We need the base of a micro winch servo's case. Measure depths down from its joint with the middle case, X and Y from the centre, in mm.

The middle case is 22.8 x 12.2 there. On the inner half of its 0.8 wall it has rebates 0.45 wide and 0.7 deep: 16.1 long at both sides, 6.1 at the -X end. A motor, 8 (X) x 10, stands at X -6.42 and ends at 3.2. Under it hangs a board, 18.8 x 9.5 with its corners cut by 1.4, centred on the case, from 3.2 to 4.0; solder tabs reach 4.7. Four 1.2 x 20 pan-head screws, shanks 1.0, heads 2.2 x 0.7, enter from below at X ±10.1, Y ±4.8 and must bear at 4.9. Nothing may go deeper than 8.

Three 1.1 wires leave side by side at the +X end, under a notch 3.4 wide and 0.55 high, and must resist a tug. It must not go on the wrong way round. Dust, damp air; 100,000 a year.

A shallow PA6 tray does this, moulded in a two-plate mould parted at the rim. It is 5.6 mm deep with a 0.8 mm floor, which leaves 0.1 mm under the solder tabs.

The screw heads sink into corner recesses 0.7 mm deep, flush with the base, and bear on 0.6 mm of plastic. The seats end 0.3 mm below the board, so the cover never pushes on it. Slotted posts above them guide the long screws.

At the +X end the wall thickens to a jaw 1.6 mm long with a notch 0.3 mm deep. With the 0.55 above, 0.85 mm remains for 1.1 mm wires, a pinch of 0.25. The notch's edges are rounded to 0.25 mm to spare the insulation. Turned round, this jaw strikes the motor, so the cover cannot close.

Lips 0.35 mm thick and 0.6 high enter the rebates and hinder dust.

The part in CadQuery (millimetres):

```python
"""Bottom cover. Z runs up from its base; the joint with the middle case is at Z = 5.6."""

from math import atan, degrees
import cadquery as cq

CASE_L, CASE_W = 22.8, 12.2
CORNER_R, EDGE_R = 1.0, 0.3
LOWER_SEAM = 5.6
OUTPUT_X = 5.3
WALL = 0.8
DRAFT = 0.5
INNER_R = 0.25
FIT = 0.05
CLEAR = 0.15  # room round the motor
LEAD_IN = 0.3
PIN_CHAMFER = 0.15
ROOM_L, ROOM_W, ROOM_R = CASE_L - 2 * WALL, CASE_W - 2 * WALL, 0.4
DECK_UNDER = 14.4
LIP_T, LIP_H, SIDE_LIP_L, END_LIP_L = 0.35, 0.6, 16.0, 6.0  # lips on the inner half of the wall enter the middle case's rebates
SCREW_X, SCREW_Y = 10.1, 4.8
RECESS_R, RECESS_H = 1.5, 0.7
SCREW_HOLE_D = 1.35
POST_R, GUIDE_D, GUIDE_SLOT = 1.3, 1.5, 0.9  # corner posts guide the screws; their slots are narrower than the shank


def centres(module, pinion, wheel):
    return module * (pinion + wheel) / 2


STAGE_1 = (0.2, 9, 48)
STAGE_4 = (0.4, 7, 23)
PIN_X = OUTPUT_X - centres(*STAGE_4)
PINION_GROWTH = 0.02  # on its radius, as the motor pinion is pressed on; the motor stands off by as much
MOTOR_X = PIN_X - centres(*STAGE_1) - PINION_GROWTH
MOTOR_D = 10.0
MOTOR_FLATS = 8.0
MOTOR_L = 12.0
BOARD_T = 0.8
BOARD_Z = DECK_UNDER - MOTOR_L - BOARD_T
BOARD_ROOM = 0.3  # the board hangs on the motor; this room under its corners takes the tolerances
JAW_L, JAW_W, JAW_R = 1.6, 4.8, 0.25  # the end wall is thickened to a jaw with round edges, as is the middle case's above it
NOTCH_W, NOTCH_BELOW = 3.4, 0.3


def level(z, x=0, y=0):
    return cq.Workplane("XY", origin=(x, y, z))


def rounded_rectangle(length, width, radius):
    return cq.Sketch().rect(length, width).vertices().fillet(radius)


def corner_patches(radius, beyond=-WALL / 2):
    """At each case screw, a patch of that radius round it which runs out into the walls, or so far beyond them."""
    reach = 2 * CORNER_R + WALL
    return (
        cq.Sketch()
        .rarray(2 * SCREW_X + reach, 2 * SCREW_Y + reach, 2, 2)
        .rect(2 * radius + reach, 2 * radius + reach)
        .reset()
        .vertices()
        .fillet(radius)
        .reset()
        .rect(CASE_L + 2 * beyond, CASE_W + 2 * beyond, mode="i")
    )


def screw_guides(end):
    """The posts' bores, from the lower seam to that height. Each is slotted toward the room, so that no thin web stands between it and the motor."""
    heading = degrees(atan(SCREW_Y / (SCREW_X + MOTOR_X)))
    return (
        level(LOWER_SEAM, -SCREW_X, -SCREW_Y)
        .transformed(rotate=(0, 0, heading))
        .circle(GUIDE_D / 2)
        .extrude(end - LOWER_SEAM, taper=DRAFT)
        .moveTo((POST_R + LEAD_IN) / 2, 0)
        .rect(POST_R + LEAD_IN, GUIDE_SLOT)
        .extrude(end - LOWER_SEAM, taper=DRAFT)
        .mirror("YZ", union=True)
        .mirror("XZ", union=True)
    )


def motor_room(end):
    """What the motor takes from the two posts beside it, from the lower seam to that height."""
    outline = cq.Sketch().circle(MOTOR_D / 2 + CLEAR).rect(MOTOR_FLATS, MOTOR_D, mode="i")
    return level(LOWER_SEAM, MOTOR_X).placeSketch(outline).extrude(end - LOWER_SEAM, taper=DRAFT)


def is_screw_hole_rim(edge):
    return (
        edge.geomType() == "CIRCLE"
        and abs(edge.Center().z - RECESS_H) < 1e-3
        and abs(2 * edge.radius() - SCREW_HOLE_D) < 0.1
    )


def is_notch_mouth(edge):
    """The edges over which the lead enters and leaves its notch."""
    centre = edge.Center()
    return (
        centre.x > CASE_L / 2 - JAW_L - FIT
        and abs(centre.y) < NOTCH_W / 2 + FIT
        and centre.z > LOWER_SEAM - NOTCH_BELOW - FIT
        and edge.BoundingBox().xlen < FIT
    )


seat_top = BOARD_Z - BOARD_ROOM

cover = (
    level(LOWER_SEAM)
    .placeSketch(rounded_rectangle(CASE_L, CASE_W, CORNER_R))
    .extrude(-LOWER_SEAM, taper=DRAFT)
    .faces("<Z")
    .edges()
    .fillet(EDGE_R)
)
room = (
    level(LOWER_SEAM)
    .placeSketch(rounded_rectangle(ROOM_L, ROOM_W, ROOM_R))
    .extrude(WALL - LOWER_SEAM, taper=DRAFT)
    .faces("<Z")
    .edges()
    .fillet(INNER_R)
)
cover = cover.cut(room)

# Corner seats carry the screw heads, and posts on them guide the screws
seats = level(WALL).placeSketch(corner_patches(RECESS_R + WALL)).extrude(seat_top - WALL)
posts = level(seat_top).placeSketch(corner_patches(POST_R)).extrude(LOWER_SEAM - seat_top, taper=DRAFT)
recesses = level(0).placeSketch(corner_patches(RECESS_R, FIT)).extrude(RECESS_H)
screw_holes = level(0).rarray(2 * SCREW_X, 2 * SCREW_Y, 2, 2).circle(SCREW_HOLE_D / 2).extrude(seat_top)
cover = (
    cover.union(seats)
    .union(posts)
    .cut(motor_room(seat_top))
    .cut(screw_guides(seat_top))
    .cut(recesses)
    .cut(screw_holes)
    .edges()
    .filter(is_screw_hole_rim)
    .chamfer(PIN_CHAMFER)
)

# A lip on each side wall, and on the motor's end wall
lips = (
    level(LOWER_SEAM)
    .rarray(1, ROOM_W + LIP_T, 1, 2)
    .rect(SIDE_LIP_L, LIP_T)
    .moveTo(-(ROOM_L + LIP_T) / 2, 0)
    .rect(LIP_T, END_LIP_L)
    .extrude(LIP_H)
    .faces("<X or <Y or >Y")
    .edges(">Z")
    .chamfer(PIN_CHAMFER)
)
cover = cover.union(lips)

# The lead's lower jaw; it strikes the motor if the cover is put on the wrong way round
jaw_l = JAW_L - WALL / 2
jaw = (
    level(WALL, CASE_L / 2 - JAW_L + jaw_l / 2)
    .rect(jaw_l, JAW_W)
    .extrude(LOWER_SEAM - WALL, taper=DRAFT)
)
notch = level(LOWER_SEAM - NOTCH_BELOW, CASE_L / 2).box(
    2 * JAW_L, NOTCH_W, NOTCH_BELOW, centered=(True, True, False)
)
cover = cover.union(jaw).cut(notch).edges().filter(is_notch_mouth).fillet(JAW_R)

result = cover
```
